Three parallel crank shafts swirl the table of a heated laboratory shaker, and this part carries them under the cabinet's deck, on M8 studs at (±35, 100) and (±95, −55) mm. From the same centre the shafts stand at (0, −90) and (±77.9, 45), within 0.03 mm; each has two 20 × 47 × 14 mm ball bearings, 14 mm apart and ending 33 mm above the deck's underside, then a 26 × 47 × 7 mm lip seal ending at 42 mm, concentric with 76 mm holes through deck and chamber floor, and at 25 mm a rubber collar of 63 mm bore seals the floor. Table and balance weight load one bearing with (324 × 69 + 240 × 53) / 28 = 1,250 N, turning with its shaft; this part runs at 40 °C, the iron carrier above at 80 °C, a pulley hub turns 23 mm below the deck, and 400 are needed yearly.

From solid, this part would start as 21 kg of iron (260 mm round, 56 mm high) for about 5.5 kg, so it is sand cast, with 2° draft and 2.5 mm fillets. An 11 mm disc carries three 64 mm sleeves. Four pads stand 3 mm proud, so the disc's upper face can stay as cast.

The sleeves end 17 mm above the chamber floor: the seals close their tops, and the collars stretch over about 65 mm.

Each bore is entered from above, with a shoulder below the bearings and a circlip groove over them. All three can therefore be bored in one set-up, which serves the 0.03 mm.

The load runs round the outer rings, so the seats are tight, 46.98 mm. Aluminium would lose 47 × 11e-6 × 20 = 0.01 mm of that at 40 °C, half the grip. The hotter carrier's pattern outgrows this one by 90 × 11e-6 × 40 = 0.04 mm, left to the bearings' play and to be tested hot.

CAD program (OpenSCAD, mm):

```openscad
/* Bearing housing. The origin is the centre of the disc's underside, 14 mm below the deck's underside, and z runs up.
   DECK_TOP and SHAFT_Z (the top of the bearings) are heights above the room's floor. */

$fn = 192;
eps = 0.01;

SIDES = [-1, 1];
PLATE = 4;
DECK_TOP = 254;
DECK_UNDER = DECK_TOP - PLATE;
CRANK_R = 90;
CRANKS = [for (a = [0, 120, 240]) [CRANK_R * sin(a), -CRANK_R * cos(a)]];  // the first is driven
RING_OD = 47;
RING_W = 14;
BEARING_SEAT = RING_OD - 0.02;  // N7: the load runs round the outer rings
LEAD_IN = [1, 30];  // depth and angle of the seats' mouths
SHAFT_Z = 283;
SPACER_L = 14;
STACK = 2 * RING_W + SPACER_L;
BORE_CLIP = [49.5, 1.85];
HOUSING_D = 260;
HOUSING_T = 14;
PAD_D = 28;
PAD_RISE = 3;
SLEEVE_D = 64;
SLEEVE_H = 56;
THROAT = 40;
DRAFT = 2;
ROOT_FILLET = 2.5;
HOUSING_Z = DECK_UNDER - HOUSING_T;
STUDS = [for (p = [[35, 100], [95, -55]], s = SIDES) [s * p.x, p.y]];
TOOLING_HOLES = [for (p = CRANKS) -p / 2];

// Upright cylinders between two heights.
module rod(d, z, points = [[0, 0]]) {
    for (p = points)
        translate([p.x, p.y, z[0]])
            cylinder(d = d, h = z[1] - z[0]);
}

// A drafted boss of diameter d at its top, with a fillet round its root at z = 0.
module boss(d, h, r = ROOT_FILLET, sink = 1) {
    root_r = d / 2 + h * tan(DRAFT);
    fillet_x = root_r + r / tan(45 + DRAFT / 2);
    steps = 16;
    rotate_extrude()
        polygon(concat(
            [[0, -sink], [fillet_x, -sink]],
            [for (i = [0:steps])
                let (a = 270 - i * (90 - DRAFT) / steps)
                [fillet_x + r * cos(a), r + r * sin(a)]],
            [[d / 2, h], [0, h]]
        ));
}

// A disc with three sleeves and four pads, drafted.
module housing_casting() {
    floor_z = HOUSING_T - PAD_RISE;
    for (p = CRANKS)
        translate([p.x, p.y, floor_z])
            boss(SLEEVE_D, SLEEVE_H - floor_z);
    for (p = STUDS)
        translate([p.x, p.y, floor_z])
            boss(PAD_D, PAD_RISE);
    cylinder(r1 = HOUSING_D / 2 + floor_z * tan(DRAFT), r2 = HOUSING_D / 2, h = floor_z);
}

// Three bores, each with a shoulder, a circlip groove and a lead-in.
module bearing_seats(floor_z, clip, mouth) {
    r = BEARING_SEAT / 2;
    deep = LEAD_IN[0];
    angle = LEAD_IN[1];
    rod(THROAT, [-eps, mouth], CRANKS);
    rod(BEARING_SEAT, [floor_z, mouth], CRANKS);
    rod(BORE_CLIP[0], [clip, clip + BORE_CLIP[1]], CRANKS);
    for (p = CRANKS)
        translate([p.x, p.y, mouth - deep])
            cylinder(r1 = r, r2 = r + (deep + eps) * tan(angle), h = deep + eps);
}

difference() {
    housing_casting();
    bearing_seats(SHAFT_Z - HOUSING_Z - STACK, SHAFT_Z - HOUSING_Z, SLEEVE_H);
    rod(9, [-eps, HOUSING_T + eps], STUDS);
    rod(6.6, [-eps, HOUSING_T], TOOLING_HOLES);
}
```
